- Throttles the air between the two chambers of a knee damper. A fitter sets it with a hexagon key.
- Datum: the mouth of its hole. M7 x 0.5 thread to 5 mm; 6.5 mm core to 5.75 mm; a cone of 30° a side, which leads the O-ring in, to 6.6 mm; 5.5 mm bore to 9.7 mm; 4 mm chamber to 12.5 mm; there a 2.5 mm passage begins.
- Air flows between passage and chamber, at up to 8 bar. None may escape at the mouth.
- As delivered, it stands two turns from fully in, with about 0.5 mm² open.
- Fully in, it must still bleed a little and must not jam in the passage.
- It should not stand out of the mouth, and it comes out for cleaning.
- From -10 to 50 °C, damp. Two per damper, 4,000 a year.

Fine control comes from a slim cone on a fine thread. At 3° a side and 0.5 mm pitch, one turn changes the gap by 0.026 mm. Two turns out, the gap is 0.06 mm round a 2.5 mm passage, about 0.48 mm².

A cone that closed the passage would jam. So the 5.3 mm shaft ends in a collar 8.2 mm from the top, which lands on the step at 9.7 mm while the cone still has 0.01 mm all round. That is the bleed.

A groove 4 mm in diameter takes a 4 x 1 O-ring, squeezed by a quarter in the 5.5 mm bore. The ring is 6 mm outside, so it passes the 6.5 mm core untouched when the needle comes out. Its friction also holds the setting.

The needle is stainless 303, 13 mm long. Cone, collar and thread are turned in one chucking, so they are concentric. The 3 mm hexagon is 2.5 mm deep.

The model, in build123d:

```python
"""Valve needle. Origin at its top."""

import math
from build123d import *

THREAD_LEAD = 0.7
NEEDLE_D, NEEDLE_PITCH, NEEDLE_THREAD, NEEDLE_LENGTH = 7, 0.5, 3, 13  # the thread's core lets the O-ring pass untouched
NEEDLE_KEY, NEEDLE_SOCKET, NEEDLE_SUNK, NEEDLE_TURNS = 3, (2.5, 4), 0.5, 2  # delivered two turns open
NEEDLE_COLLAR, NEEDLE_RING, NEEDLE_GROOVE = (5.3, 8.2), (4, 1), (6.2, 7.6)
NEEDLE_DEPTH = 12.5
NEEDLE_SEAT = 2.5
NEEDLE_TAPER = 3
NEEDLE_BLEED = 0.02  # left between cone and seat when the collar lands, so that the needle neither jams nor traps air
BOTTOM = (Align.CENTER, Align.CENTER, Align.MIN)
TOP = (Align.CENTER, Align.CENTER, Align.MAX)


def tan(degrees):
    return math.tan(math.radians(degrees))


NEEDLE_SHUT = NEEDLE_DEPTH - NEEDLE_SUNK - NEEDLE_TURNS * NEEDLE_PITCH  # from the needle's top to its seat, when it is screwed home
NEEDLE_CONE = [NEEDLE_SEAT - NEEDLE_BLEED + 2 * (NEEDLE_SHUT - depth) * tan(NEEDLE_TAPER) for depth in (NEEDLE_LENGTH, NEEDLE_COLLAR[1])]  # diameters at tip and root


def ring(bore, outside, length, lead=0):
    """A plain ring standing on z = 0."""
    with BuildPart() as part:
        Cylinder(outside / 2, length, align=BOTTOM)
        if bore:
            Hole(bore / 2)
        if lead:
            chamfer(part.edges().filter_by(GeomType.CIRCLE), lead)
    return part.part


with BuildPart() as needle:
    Cylinder(NEEDLE_D / 2, NEEDLE_THREAD, align=TOP)
    chamfer(needle.edges().filter_by(GeomType.CIRCLE), THREAD_LEAD * NEEDLE_PITCH)
    Cylinder(NEEDLE_COLLAR[0] / 2, NEEDLE_COLLAR[1], align=TOP)
    with Locations((0, 0, -NEEDLE_GROOVE[1])):
        add(ring(NEEDLE_RING[0], NEEDLE_D, NEEDLE_GROOVE[1] - NEEDLE_GROOVE[0]), mode=Mode.SUBTRACT)
    with Locations((0, 0, -NEEDLE_COLLAR[1])):
        Cone(NEEDLE_CONE[0] / 2, NEEDLE_CONE[1] / 2, NEEDLE_LENGTH - NEEDLE_COLLAR[1], align=TOP)
    Cylinder(NEEDLE_KEY / 2, NEEDLE_SOCKET[1], align=TOP, mode=Mode.SUBTRACT)
    with BuildSketch():
        RegularPolygon(NEEDLE_KEY / 2, 6, major_radius=False)
    extrude(amount=-NEEDLE_SOCKET[0], mode=Mode.SUBTRACT)

result = needle.part
```
